Two of these hold up the front of a 680 g quadcopter on flat mats.

Datum: leg axis at the underside of the frame, y pointing away from the body, in mm.
- The ground is 50.5 below the frame.
- Threaded M2 inserts in the frame at (±11, -3.5).
- A screw head on a 7 mm washer hangs 2.2 below the frame at (0, -2) and must stay clear.
- The body's side wall stands at y = -9.1.
- Load: the whole weight, 6.7 N, on one foot, and as much again sideways.
- Damp nights and light rain occur.
- Yearly need: 4,000.

A hollow tapered peg suits both the load and the screw head above it. The bore is about 12 mm wide at the top, so the washer, which reaches 5.5 mm from the leg's axis, fits inside.

It is moulded in PA6-GF30, with one pin forming the core. The outside narrows from 14.6 to 9.6 mm, which gives the draft, and the wall stays near 1.5 mm. A sideways 6.7 N bends the top by 6.7 x 47.5 = 318 N mm; over a section modulus of about 180 mm³ that is 2 MPa, so moulding and handling set the wall, not strength.

The 3 mm flange spreads into two ears for the screws and is cut flat at 8.7 mm, 0.4 mm clear of the body. The foot's edge is rounded by 1.2 mm. Rain can creep in between flange and frame, and in a closed foot about 3 ml of it would stand under the steel screw. So a 3 mm drain hole, formed by the tip of the core pin, goes through the foot on the leg's axis. A flat mat would shut a plain hole, so this one opens into a groove across the sole, 3.4 mm wide and 0.8 mm deep, which leaves 1 mm of the foot's floor above it.

The model, in build123d:

```python
"""Front leg. The origin is on the leg's axis at the ground, z up; the underside of the frame is at FLOOR_Z."""

import math
from build123d import *

FLOOR_Z = 50.5
M2_CLEAR = 2.2
LEG_WALL, FOOT_R = 1.4, 1.2
FRONT_LEG_D, FRONT_FOOT_D, FRONT_FLANGE_T, FRONT_FLANGE_R = 14.6, 9.6, 3, 9.5
FRONT_LEG_SCREW = (11, -3.5)
FRONT_LEG_FLAT = 8.7
DRAIN_D, DRAIN_GROOVE = 3, (3.4, 0.8)  # the groove's width and depth; it keeps the drain open on a flat mat
BOTTOM = (Align.CENTER, Align.CENTER, Align.MIN)


def polar(r, angle, about=(0, 0)):
    return about[0] + r * math.cos(math.radians(angle)), about[1] + r * math.sin(math.radians(angle))


def hollow_peg(top_d, foot_d, top):
    """A leg's tapered peg, standing on z = 0, and its core."""
    with BuildPart() as leg:
        Cone(foot_d / 2, top_d / 2, top, align=BOTTOM)
        fillet(leg.edges().group_by(Axis.Z)[0], FOOT_R)
    with BuildPart() as core:
        with Locations((0, 0, LEG_WALL + 0.4)):
            Cone(foot_d / 2 - LEG_WALL, top_d / 2 - LEG_WALL + 0.1, top + 2, align=BOTTOM)
        fillet(core.edges().group_by(Axis.Z)[0], 1)
    return leg.part, core.part


shank, core = hollow_peg(FRONT_LEG_D, FRONT_FOOT_D, FLOOR_Z - FRONT_FLANGE_T)
ears = [(k * FRONT_LEG_SCREW[0], FRONT_LEG_SCREW[1]) for k in (-1, 1)]
with BuildPart() as leg:
    with BuildSketch(Plane.XY.offset(FLOOR_Z)) as flange:
        Circle(FRONT_FLANGE_R)
        Polygon((14.5, -FRONT_LEG_FLAT), (13.6, -1), polar(FRONT_FLANGE_R, 45), polar(FRONT_FLANGE_R, 135), (-13.6, -1), (-14.5, -FRONT_LEG_FLAT), align=None)
        split(bisect_by=Plane.XZ.offset(FRONT_LEG_FLAT), keep=Keep.BOTTOM)  # flat beside the hull
        fillet([v for v in flange.vertices() if abs(v.X) > 12], 2)
        with Locations(*ears):
            Circle(M2_CLEAR / 2, mode=Mode.SUBTRACT)
    extrude(amount=-FRONT_FLANGE_T)
    add(shank)
    add(core, mode=Mode.SUBTRACT)
    Cylinder(DRAIN_D / 2, 2 * LEG_WALL, align=BOTTOM, mode=Mode.SUBTRACT)
    Box(DRAIN_GROOVE[0], FRONT_LEG_D, DRAIN_GROOVE[1], align=BOTTOM, mode=Mode.SUBTRACT)

result = leg.part
```
